- Lower of two plates that grip the roots of a heavy-lift drone's four motor arms. The arms are 22 mm wide and 8 mm thick.
- Datum: the aircraft's centre. The arms lie at ±41° to the cross axis x, on both sides.
- On each arm's line, two M4 bolts come down through the arm at radius 51 and 91 mm. They must tighten from above, with no spanner below.
- At radius 101 mm an M4 bolt passes through into a 7 mm post underneath. At 31 mm an M3 screw passes through.
- A lined 28 mm passage for the battery leads runs through the centre.
- Payload straps up to 35 mm wide may hang from it, beside the centre.
- Worst load: 3.3 kN along any one arm, from 110 N of lift at its tip.
- Outdoors, dry, with vibration. 500 a year.

The load lies in the plate's own plane, so a flat sheet does the work: 6061-T6, 2 mm thick, milled and anodised. A 116 × 84 mm middle joins four ears that follow the arms out to radius 109 mm, past the post bolts.

The ears taper from 38 mm wide at the root to 24 mm. Because the arm bolts tighten from above only, their holes are 5.4 mm, for self-clinching M4 nuts pressed in from below. These are the largest holes in the ears. If one ear took the whole 3.3 kN there, it would have 3,300 / ((24 − 5.4) × 2) = 89 MPa, against about 240.

Post holes are 4.2 mm and stack holes 3.2 mm, plain clearance. Two slots, 40 × 3.5 mm at x = ±49 mm, take the straps and lie clear of the arms. Outer corners have a 3.5 mm radius. Left sharp, the slots' edges would chafe through a loaded strap under vibration, so both faces have a 0.3 mm edge break round the outline and the slots. The round holes have none: the clinch nuts need the full edge of theirs.

CAD program (build123d, mm):

```python
"""Clamp plate."""

import math
from build123d import *

M3_HOLE = 3.2
M4_HOLE = 4.2
PRESS_NUTS = {3: (6.3, 1.5, 4.2), 4: (7.9, 2, 5.4)}  # self-clinching: body diameter, height, hole
DECK_T = 2
ARM_ANGLE = 41
CORNERS = {"front left": -ARM_ANGLE, "rear left": ARM_ANGLE, "rear right": 180 - ARM_ANGLE, "front right": ARM_ANGLE - 180}
ROOT_OPENING = 14
U_STACK, U_BOLTS, U_POST = 31, (51, 91), 101
STRAP_W = 3.5
DECK_R = 3.5
EAR_END, EAR_W, EAR_ROOT_W = 109, 24, 38  # the plate reaches out along each arm
CLAMP_EDGE = [(24, -42), (58, -42), (58, 42), (24, 42)]
CLAMP_STRAP = (49, 0, 40)
EDGE_BREAK = 0.3  # on both faces, round the outline and the slots: keeps the straps from chafing


def polar(r, angle):
    return r * math.cos(math.radians(angle)), r * math.sin(math.radians(angle))


def on_arms(u):
    """The point at u on each arm's axis."""
    return [polar(u, angle) for angle in CORNERS.values()]


def both_sides(half):
    """A closed outline from its +x half."""
    return half + [(-x, y) for x, y in reversed(half)]


def both_edges(half):
    """A closed outline from its +y half."""
    return [(x, -y) for x, y in half] + half[::-1]


ARM_BOLTS = [spot for u in U_BOLTS for spot in on_arms(u)]


def holes(spots, d):
    with BuildSketch(mode=Mode.PRIVATE) as cut:
        with Locations(*spots):
            Circle(d / 2)
    return cut.sketch


def slots(x, y, length, width=STRAP_W):
    """A pair of slots along the body, one on each side."""
    with BuildSketch(mode=Mode.PRIVATE) as cut:
        with Locations((x, y), (-x, y)):
            SlotOverall(length, width, rotation=90)
    return cut.sketch


def cross_outline(edge):
    """A body outline with an ear along each arm."""
    with BuildSketch(mode=Mode.PRIVATE) as cross:
        Polygon(*both_sides(edge), align=None)
        with Locations(*[Rot(0, 0, angle) for angle in CORNERS.values()]):
            Polygon(*both_edges([(U_STACK, EAR_ROOT_W / 2), (U_BOLTS[1], EAR_W / 2), (EAR_END, EAR_W / 2)]), align=None)
        fillet(cross.vertices(), DECK_R)
    return cross.sketch


with BuildPart() as plate:
    with BuildSketch():
        add(cross_outline(CLAMP_EDGE))
        Circle(ROOT_OPENING, mode=Mode.SUBTRACT)
        add([slots(*CLAMP_STRAP), holes(ARM_BOLTS, PRESS_NUTS[4][2]), holes(on_arms(U_POST), M4_HOLE)], mode=Mode.SUBTRACT)
        add(holes(on_arms(U_STACK), M3_HOLE), mode=Mode.SUBTRACT)
    extrude(amount=DECK_T)
    rims = [wire.edges() for face in plate.faces().filter_by(Axis.Z) for wire in face.wires()]
    chamfer([edge for rim in rims if len(rim) > 1 for edge in rim], EDGE_BREAK)  # a round hole's rim is a single edge, and stays whole for the clinch nuts

result = plate.part
```
